- Carries the gearmotor that turns a teaching robot's base by toothed belt, and the switch that finds its home position. 150 a year, indoors.
- Datum: the base axis, upright. x runs from it toward the motor.
- Motor: 42 mm across, shaft up, at x = 76. It has a 22 mm pilot and four M4 threads on a 32 mm circle, at 45° to x. It must shift 3 mm each way along x to tension the belt.
- Support: the lower ends of four M4 standoffs, at x = 58 and 94, y = ±36.
- Switch: M8 x 1 barrel, upright, at x = 41. An 8 mm pin passes over it, and the gap must be adjustable.
- Load: 295 N of belt pull toward the axis, 16 mm above the motor's face.
- Room: a 52 mm nut turns on the base axis at this height. Two 20 mm pillars stand at x = 85, y = ±54, and a wall at x = 107.

The job is flat, so a flat plate does it: 3 mm S235 steel, laser-cut, tumbled and zinc-plated.

Four slots, 4.5 x 10.5 mm, lie along x under the standoffs and give the 3 mm of travel each way. Shared by four M4 screws, the belt's 295 N is 74 N each, which their clamping holds.

The plate is 84 mm wide, because the pillars leave 88 mm between them. Along x it ends 5 mm short of the wall.

A 20 mm wide tongue reaches in to the switch. Its tip stops 5 mm from the turning nut, and 2 mm remain when the belt is fully slack. The switch sits in an M8 x 1 thread cut in the plate, so turning the barrel sets its gap before a nut locks it. It moves with the motor, but along its own radius, so tensioning the belt doesn't shift the middle of its signal. The signal's two edges do shift, so the home angle must be taken midway between them.

The part in build123d (millimetres):

```python
"""Base motor plate.

The origin is on the base axis, level with the motor's face. Here x runs away from the motor, opposite to the datum's x, so the motor is at x = -76.
"""

import math
from collections import namedtuple
from build123d import *

YAW = 18
LIFT = 29.4
BEND = -61.8
PITCH = -51.3
CLEAR = {2: 2.4, 3: 3.4, 4: 4.5, 5: 5.5, 6: 6.6}  # ISO 273 medium
TAKE_UP = 6
STOP_R = 41
HANGER_AT = (18, 36)
SHOULDER = (64, 371)
UPPER_L = 339
FORE_L = 204
BELT_PITCH = 5
BELT_BACK = 1.17
CHAIN_PITCH = 9.525
BASE_N = 64
ELBOW_BIG_N = 60
BIG_N = 52
ELBOW_N = 40
RELAY_N = 30
WRIST_N = 20
SPROCKET_N = 25
CHAIN_PINION_N = 11
Pinion = namedtuple("Pinion", "piece teeth width lane")  # between the flanges; from the motor's face to the belt's middle
BASE_PINION, ELBOW_PINION, WRIST_PINION = Pinion("Base pinion", 18, 16, 16), Pinion("Elbow pinion", 18, 11, 13.5), Pinion("Belt pinion", 16, 11, 13.5)
BASE_BELT_N, CHAIN_N, ELBOW_SHORT_N, WRIST_SHORT_N, ELBOW_LONG_N, WRIST_LONG_N, FORE_BELT_N = 75, 46, 100, 72, 178, 167, 102
SHOULDER_MOTOR_WAY, ELBOW_MOTOR_WAY, WRIST_MOTOR_WAY = -141.5, -165, -98  # seen from the shoulder
Idler = namedtuple("Idler", "stud roller d length recess journal foot body screw thread")  # body: from the link's side to the roller
UPPER_IDLER = Idler("Middle stud", "Idler roller", 32, 9.6, 20, 12, 16, 18.5, 5, 12)
FORE_IDLER = Idler("Short stud", "Forearm roller", 25, 9.4, 15, 8, 12, 0.6, 4, 5.5)
Slot = namedtuple("Slot", "x y turn length width")
ELBOW_END_SLOT, SHOULDER_END_SLOT, FORE_SLOT = Slot(263.5, 14.5, 119, 24, 5.5), Slot(56.5, -15, 118, 24, 5.5), Slot(86.5, -13, 122, 19, 5)
Motor = namedtuple("Motor", "d gear can encoder boss pcd screw shaft out")
AXIS_MOTOR = Motor(42, 45, 54, 14, 22, 32, 4, 8, 33)
DOWN = (Align.CENTER, Align.CENTER, Align.MAX)


def polar(r, turn, about=(0, 0)):
    return about[0] + r * math.cos(math.radians(turn)), about[1] + r * math.sin(math.radians(turn))


def heading(a, b):
    return math.degrees(math.atan2(b[1] - a[1], b[0] - a[0]))


def ring(pcd, count, start=0, about=(0, 0)):
    return [polar(pcd / 2, start + 360 * k / count, about) for k in range(count)]


def corners(x, y, about=(0, 0)):
    return [(about[0] + i * x, about[1] + j * y) for i in (-1, 1) for j in (-1, 1)]


def solve(error, low, high):
    for _ in range(50):
        middle = (low + high) / 2
        low, high = (middle, high) if error(middle) * error(low) > 0 else (low, middle)
    return low


class Loop:
    """A belt or chain, anticlockwise round wheels (centre, teeth). An Idler in place of the teeth is a roller on the belt's back.
    Lengths count in pitches; the first wheel has a groove at the angle phase."""

    def __init__(self, wheels, phase=0, chain=False):
        self.pitch = CHAIN_PITCH if chain else BELT_PITCH
        self.centres = [centre for centre, _ in wheels]
        self.radii = [-n.d / 2 - BELT_BACK if isinstance(n, Idler) else self.pitch / 2 / (math.sin(math.pi / n) if chain else math.pi / n) for _, n in wheels]
        self.steps = [math.degrees(self.pitch / r) if isinstance(n, Idler) else 360 / n for (_, n), r in zip(wheels, self.radii)]
        pairs = list(zip(self.centres, self.radii, self.centres[1:] + self.centres[:1], self.radii[1:] + self.radii[:1]))
        self.leaves = [heading(a, b) - math.degrees(math.acos((r - q) / math.dist(a, b))) for a, r, b, q in pairs]
        self.runs = [math.sqrt(math.dist(a, b) ** 2 - (r - q) ** 2) / self.pitch for a, r, b, q in pairs]
        self.wraps = [(self.leaves[k] - self.leaves[k - 1]) % math.copysign(360, step) / step for k, step in enumerate(self.steps)]
        self.length = sum(self.runs) + sum(self.wraps)
        self.first = (phase - self.leaves[-1]) / self.steps[0] % 1

    def point(self, along, out=0):
        along %= self.length
        for k, (centre, r) in enumerate(zip(self.centres, self.radii)):
            if along <= self.wraps[k]:
                return polar(r + out, self.leaves[k - 1] + along * self.steps[k], centre)
            along -= self.wraps[k]
            if along <= self.runs[k] + 1e-9:
                return polar(along * self.pitch, self.leaves[k] + 90, polar(r + out, self.leaves[k], centre))
            along -= self.runs[k]

    def groove(self, k):
        """The angle at which wheel k has a groove."""
        return self.leaves[k - 1] + (self.first - sum(self.wraps[:k]) - sum(self.runs[:k])) % 1 * self.steps[k]

    def wire(self, out):
        edges, along = [], 0
        for wrap, run in zip(self.wraps, self.runs):
            start, middle, end, onward = (self.point(along + s, out) for s in (0, wrap / 2, wrap, wrap + run))
            edges += [Edge.make_three_point_arc(start, middle, end), Edge.make_line(end, onward)]
            along += wrap + run
        return Wire(edges)


def taut(wheels, length, low, high, phase=0, chain=False):
    """The loop with its one adjustment set so that a belt of that many teeth is tight."""
    return Loop(wheels(solve(lambda setting: Loop(wheels(setting), chain=chain).length - length, low, high)), phase, chain)


def in_slot(slot, setting):
    return polar(setting, slot.turn, slot[:2])


AXLE, ELBOW, WRIST = (0, 0), (UPPER_L, 0), (FORE_L, 0)
FORE_BELT = taut(lambda s: [(WRIST, WRIST_N), (AXLE, WRIST_N), (in_slot(FORE_SLOT, s), FORE_IDLER)], FORE_BELT_N, -7, 7, PITCH)
ELBOW_LONG = taut(lambda s: [(ELBOW, ELBOW_N), (in_slot(ELBOW_END_SLOT, -s), UPPER_IDLER), (AXLE, ELBOW_N)], ELBOW_LONG_N, -9, 9, BEND)
WRIST_LONG = taut(lambda s: [(ELBOW, RELAY_N), (AXLE, RELAY_N), (in_slot(SHOULDER_END_SLOT, s), UPPER_IDLER)], WRIST_LONG_N, -9, 9, FORE_BELT.groove(1) + BEND)
WRIST_SHORT = taut(lambda c: [(SHOULDER, BIG_N), (polar(c, WRIST_MOTOR_WAY, SHOULDER), WRIST_PINION.teeth)], WRIST_SHORT_N, 70, 200, WRIST_LONG.groove(1) + LIFT)
ELBOW_SHORT = taut(lambda c: [(SHOULDER, ELBOW_BIG_N), (polar(c, ELBOW_MOTOR_WAY, SHOULDER), ELBOW_PINION.teeth)], ELBOW_SHORT_N, 70, 200, ELBOW_LONG.groove(2) + LIFT)
CHAIN = taut(lambda c: [(SHOULDER, SPROCKET_N), (polar(c, SHOULDER_MOTOR_WAY, SHOULDER), CHAIN_PINION_N)], CHAIN_N, 70, 200, LIFT, chain=True)
BASE_BELT = taut(lambda c: [(AXLE, BASE_N), ((-c, 0), BASE_PINION.teeth)], BASE_BELT_N, 70, 200, YAW)
SHOULDER_MOTOR_AT, ELBOW_MOTOR_AT, WRIST_MOTOR_AT, BASE_MOTOR_AT = (loop.centres[1] for loop in (CHAIN, ELBOW_SHORT, WRIST_SHORT, BASE_BELT))


def on(points, z=0):
    return [Pos(x, y, z) for x, y in points]


def bore(places, d, depth):
    with Locations(*places):
        Cylinder(d / 2, depth, align=DOWN, mode=Mode.SUBTRACT)


with BuildPart() as plate:
    with BuildSketch():
        with Locations(BASE_MOTOR_AT):
            RectangleRounded(2 * HANGER_AT[0] + 15.5, 2 * HANGER_AT[1] + 12, 4)
        with Locations((-STOP_R - 12, 0)):
            SlotOverall(44, 20)
        with Locations(*corners(*HANGER_AT, BASE_MOTOR_AT)):
            SlotOverall(CLEAR[4] + TAKE_UP, CLEAR[4], mode=Mode.SUBTRACT)
    extrude(amount=3)
    bore(on([BASE_MOTOR_AT], 3), AXIS_MOTOR.boss + 0.3, 3)
    bore(on(ring(AXIS_MOTOR.pcd, 4, 45, BASE_MOTOR_AT), 3), CLEAR[AXIS_MOTOR.screw], 3)
    bore(on([(-STOP_R, 0)], 3), 8, 3)

result = plate.part
```
